A robot's control head stands on a hollow mast behind three round trays. The mast's front is a flat steel strip; this part forms the rest of it.

Datum: the trays' common axis, y to the rear, z = 0 on the deck.

- Front strip: 86 wide, 1.5 thick, rear face at y = 228.5. To be welded to this part.
- Trays: undersides at z = 62, 300 and 575, welded round the mast; inside radius of their rims 268.
- Head: its flat underside slopes up to the rear at 20 degrees, at z = 775.5 over y = 228.5. To be welded on.
- Load: 150 N forward on the head at z = 934, leaving no bend.
- Two 5 mm cables run inside, from the deck at y = 245 up to the head.
- Seen from all sides; painted after welding.

200 a year.

The push has a lever of 934 - 575 = 359 mm above the top tray, so the mast must take 54 N m there. A channel of 1.5 mm DC01, 86 mm wide and 34.5 mm deep, closes with the front strip to a tube with a section modulus of about 3,500 mm³. The stress is 15 MPa. The cables have ample room inside.

The back corners are rounded to 26 mm. Square ones would come within 1.5 mm of the tray rims; rounded, the mast stays more than 4 mm away all along, which leaves room to close and weld the trays behind it.

The top is cut at 19.5 degrees, not 20. The joint under the head thus opens by 0.3 mm toward the back, and the weld can reach its root. The blank is laser-cut and formed, with no tool of its own.

The model, in CadQuery:

```python
"""Mast back."""

from math import radians, tan
import cadquery as cq

SHEET = 1.5
DECK_T = 2
DECK_Z = 293
DECK_TOP = DECK_Z + DECK_T
MAST_W, MAST_Y, MAST_DEPTH, MAST_R = 86, 227, 36, 26
MAST_ROOT = 0.5  # degrees by which the seam under the head opens toward the back
HEAD_H = 170
HEAD_Y, HEAD_Z, HEAD_TILT = 193, 1148, 20  # middle of the cover
HEAD = cq.Location((0, HEAD_Y, HEAD_Z), (1, 0, 0), 90 + HEAD_TILT)  # outside of the cover
HEAD_UNDERSIDE = cq.Vector((HEAD * cq.Location((0, -HEAD_H / 2, 0))).toTuple()[0])


def mast_height(y):
    """From the deck to the head's sloping underside."""
    return HEAD_UNDERSIDE.z + (y - HEAD_UNDERSIDE.y) * tan(radians(HEAD_TILT)) - DECK_TOP


front, rear = MAST_Y + SHEET, MAST_Y + MAST_DEPTH
height = mast_height(rear) + 10

inside = (
    cq.Workplane("XY", origin=(0, front, 0))
    .box(MAST_W - 2 * SHEET, rear - SHEET - front, height, centered=(True, False, False))
    .edges("|Z and >Y")
    .fillet(MAST_R - SHEET)
)
above_seam = (
    cq.Workplane(cq.Plane(cq.Location((0, front, mast_height(front)), (1, 0, 0), HEAD_TILT - MAST_ROOT)))
    .rect(2 * MAST_W, 4 * MAST_DEPTH)
    .extrude(100)
)

result = (
    cq.Workplane("XY", origin=(0, front, 0))
    .box(MAST_W, rear - front, height, centered=(True, False, False))
    .edges("|Z and >Y")
    .fillet(MAST_R)
    .cut(inside)
    .cut(above_seam)
)
```
